Two of the four rotors on a 25 g indoor quadcopter turn anticlockwise, seen from above, and need a propeller for that direction.
- Motor: brushed, direct drive, 50,000 rpm unloaded at 3.7 V, 1.4 ohm. Its 0.8 mm plain shaft stands 4.5 mm out of the can's face. Battery current follows torque.
- A guard ring round the shaft reaches 1.4 mm above that face and has a 4.2 mm hole, into which the hub may be knocked.
- The next rotor's axis is 54 mm away, with a propeller of the same size.
- Folded, the blades pass over a roof 1.7 mm above the can's face.
- Lift: over 6 g in a hover and 1.4 times that at full power, at up to 27,500 rpm.
- The owner changes it without tools.
- 200,000 a year.

Battery current follows torque, and for a given lift torque grows with diameter. So I don't fill the 54 mm spacing: two blades of 42 mm leave 12 mm between discs. The lift is to be tested.

It is moulded in PP, which bends in a crash instead of snapping. The blades are widest, 7.7 mm, at 12.3 mm radius. Their slope falls from 0.33 at 8.4 mm to 0.19 at 20 mm, since the outer parts move faster. They are about 0.8 mm thick in the middle and 0.5 at the edges, so that the plastic fills them.

A blade of roughly 0.08 g pulls about 7 N at 27,500 rpm; over 3 mm² of root that is some 2.3 MPa.

The hub, 3.85 mm across, starts 0.2 mm above the guard ring and fits its hole. Its bore has six flats, 0.75 mm across, that crush on the plain shaft to drive it; whether a hand still pulls it off is to be tested.

Without a mark, nothing tells the owner this propeller from the clockwise one, which fits the same shaft; on the wrong motor it pushes down and the aircraft tips over. So the top of each blade has a raised letter A, 2 mm high and 0.15 mm proud, at 8 mm radius. Both blades have it, which keeps them in balance. I ask the clockwise one's designer for a B of the same size and place. The four arms are alike, so the letters only help if the aircraft shows them too. I ask the roof's designer for letters of the same size on the faceted caps over the arms' pivots, whose flat tops are 3.1 mm across: an A for the front left and rear right arms, whose rotors turn anticlockwise, and a B for the other two.

The model, in FreeCAD:

```python
"""Propeller CCW. Here z = 0 is the hub's underside, 1.6 mm above the can's face; HUB_Z and MOTOR_TOP are heights in the whole aircraft."""

import math
import FreeCAD as App
import Part
from FreeCAD import Vector

POD_WAIST_Z = 8
MOTOR_L = 15
SHAFT_OUT = 4.5
MOTOR_TOP = POD_WAIST_Z + MOTOR_L
HUB_D, HUB_Z, HUB_H, HUB_BORE = 3.85, 24.6, 4.8, 0.75
BLADE = [(1, 1.0, -1.3, 2.5, 0.84, 0.9), (2.6, 1.7, -2.2, 2.5, 0.62, 0.85), (4.5, 2.5, -2.8, 2.45, 0.46, 0.8),
         (8.4, 3.4, -3.5, 2.4, 0.33, 0.8), (12.3, 3.9, -3.8, 2.35, 0.27, 0.8), (15.7, 3.85, -3.6, 2.4, 0.23, 0.75),
         (18.4, 3.1, -2.85, 2.45, 0.2, 0.7), (20, 2.05, -1.95, 2.5, 0.19, 0.7), (20.7, 1.2, -1.15, 2.52, 0.18, 0.62),
         (21, 0.4, -0.4, 2.53, 0.18, 0.55)]
CAMBER, BLADE_EDGE = 0.012, 0.5  # the blades' middles are as thick as PP needs to fill
LETTER_AT, LETTER_PROUD = 8, 0.15  # the letter's radius, and its height above the blade


def mean_line(row, across):
    return row[3] + row[4] * across - CAMBER * across ** 2


def blade_section(row, hand):
    radius, lead, trail, _, slope, thick = row
    lean = math.hypot(1, slope) / 2
    steps = [(trail + (lead - trail) * t, lean * (BLADE_EDGE + (thick - BLADE_EDGE) * full))
             for t, full in ((0, 0), (0.25, 0.8), (0.55, 1), (0.8, 0.85), (1, 0))]
    back_points = [Vector(radius, hand * w, mean_line(row, w) + half) for w, half in steps]
    face_points = [Vector(radius, hand * w, mean_line(row, w) - half) for w, half in steps]
    back = Part.BSplineCurve()
    back.interpolate(back_points)
    face = Part.BSplineCurve()
    face.interpolate(face_points)
    return Part.Wire([back.toShape(),
                      Part.makeLine(back_points[-1], face_points[-1]),
                      face.toShape(),
                      Part.makeLine(face_points[0], back_points[0])])


def prism(points, height):
    corners = [Vector(x, y, 0) for x, y in points]
    return Part.Face(Part.makePolygon(corners + corners[:1])).extrude(Vector(0, 0, height))


hand = 1

blade = Part.makeLoft([blade_section(row, hand) for row in BLADE], True, False, False, 8)

# an A, 2 high, tells it from the clockwise propeller; its top follows the blade's
letter = prism([(-1, -1), (-0.68, -1), (-0.47, -0.45), (0.47, -0.45), (0.68, -1), (1, -1), (0.25, 1), (-0.25, 1)], HUB_H)
letter = letter.cut(prism([(-0.36, -0.15), (0.36, -0.15), (0, 0.6)], HUB_H))
letter = letter.translated(Vector(LETTER_AT, 0, 0))
letter = letter.common(blade.translated(Vector(0, 0, LETTER_PROUD)))
blade = blade.fuse(letter)

prop = Part.makeCylinder(HUB_D / 2, HUB_H)
prop = prop.makeFillet(0.9, [e for e in prop.Edges if e.BoundBox.ZMin > HUB_H - 0.01])
prop = prop.multiFuse([blade, blade.rotated(Vector(0, 0, 0), Vector(0, 0, 1), 180)])

# six flats crush on the 0.8 shaft
corner = HUB_BORE / 2 / math.cos(math.pi / 6)
bore = prism([(corner * math.cos(i * math.pi / 3), corner * math.sin(i * math.pi / 3)) for i in range(6)],
             MOTOR_TOP + SHAFT_OUT - HUB_Z)
prop = prop.cut(bore)
prop = prop.cut(Part.makeCone(HUB_BORE / 2 + 0.3, HUB_BORE / 2 - 0.1, 0.4))

result = prop
Part.show(result)
```
